Four of these uprights join the base of a laboratory stand to the ring that carries its glass vessel. Heights are from the base's top face.

- Below: a 5.5 mm hole in the base, countersunk underneath for an M5 screw.
- Above: the ring's underside lies at 264 mm. It has a blind hole 8 mm across and 8 mm deep, and an M4 set screw enters that hole from the side at 268.3 mm.
- Side modules slide along the post on forks with a 10.4 mm bore. Each fork is closed by lips 10 mm high with an 8 mm mouth.
- At the top of their travel, with the lips between 249 and 259 mm, the modules must pull off sideways. Everywhere else they must stay on.
- Each post carries about 25 N standing. When the stand is lifted by its ring, the base hangs from the posts.
- Steam at 121 °C, detergent, ethanol.
- 800 a year.

The forks set the diameter: a 10 mm post slides in their 10.4 mm bore and cannot leave through an 8 mm mouth. For the exit I turn a neck 7.5 mm across from 248 to 260 mm, which gives the lips 1 mm of room at each end.

The post is turned from 304 bar, since all its features are round. A shoulder at 264 mm carries the ring. Above it a 7.9 mm peg, 7.5 mm long, enters the ring's hole without touching bottom. The peg has a groove 7 mm across and 4.15 mm wide at the set screw's height. The screw's end sits in the groove, so the base cannot drop off when the stand is lifted, even if the screw loosens a little.

The lower end is tapped M5, 13 mm deep. At 25 N the load is negligible even at the neck.

The model, in CadQuery:

```python
"""Post."""

import cadquery as cq

POST_D = 10
POST_L = 264
POST_TAP, POST_TAP_L = 5, 13
PEG_D, PEG_L, PEG_GROOVE_D, PEG_GROOVE_W, PEG_SCREW_Z = 7.9, 7.5, 7, 4.15, 4.3
GATE_D, GATE_Z = 7.5, (POST_L - 16, POST_L - 4)  # a neck under the ring, the one place where a module comes off


def turned(*points):
    """Round piece from its half section, as (radius, height)."""
    return cq.Workplane("XZ").polyline(points).close().revolve(360, (0, 0, 0), (0, 1, 0))


def solid(*profile):
    """Round piece inside a profile that runs from one end to the other."""
    return turned((0, profile[0][1]), *profile, (0, profile[-1][1]))


def ring(outer, inner, height, z=0):
    return cq.Workplane("XY", origin=(0, 0, z)).circle(outer / 2).circle(inner / 2).extrude(height)


PEG_GROOVE_Z = (POST_L + PEG_SCREW_Z - PEG_GROOVE_W / 2, POST_L + PEG_SCREW_Z + PEG_GROOVE_W / 2)
POST_PEG = [(POST_D / 2, POST_L), (PEG_D / 2, POST_L), (PEG_D / 2, POST_L + PEG_L - 0.3), (PEG_D / 2 - 0.3, POST_L + PEG_L)]


def tapped(d, pitch, length):
    """A blind tapped hole, entering upward from z = 0."""
    core, depth = (d - pitch) / 2, length + 3 * pitch
    return turned((0, 0), (d / 2, 0), (d / 2, length), (core, length), (core, depth), (0, depth + 0.6 * core))


post = (
    solid((POST_D / 2, 0), *POST_PEG)
    .cut(ring(POST_D, PEG_GROOVE_D, PEG_GROOVE_W, PEG_GROOVE_Z[0]))
    .cut(ring(POST_D, GATE_D, GATE_Z[1] - GATE_Z[0], GATE_Z[0]))
    .cut(tapped(POST_TAP, 0.8, POST_TAP_L))
)

result = post
```
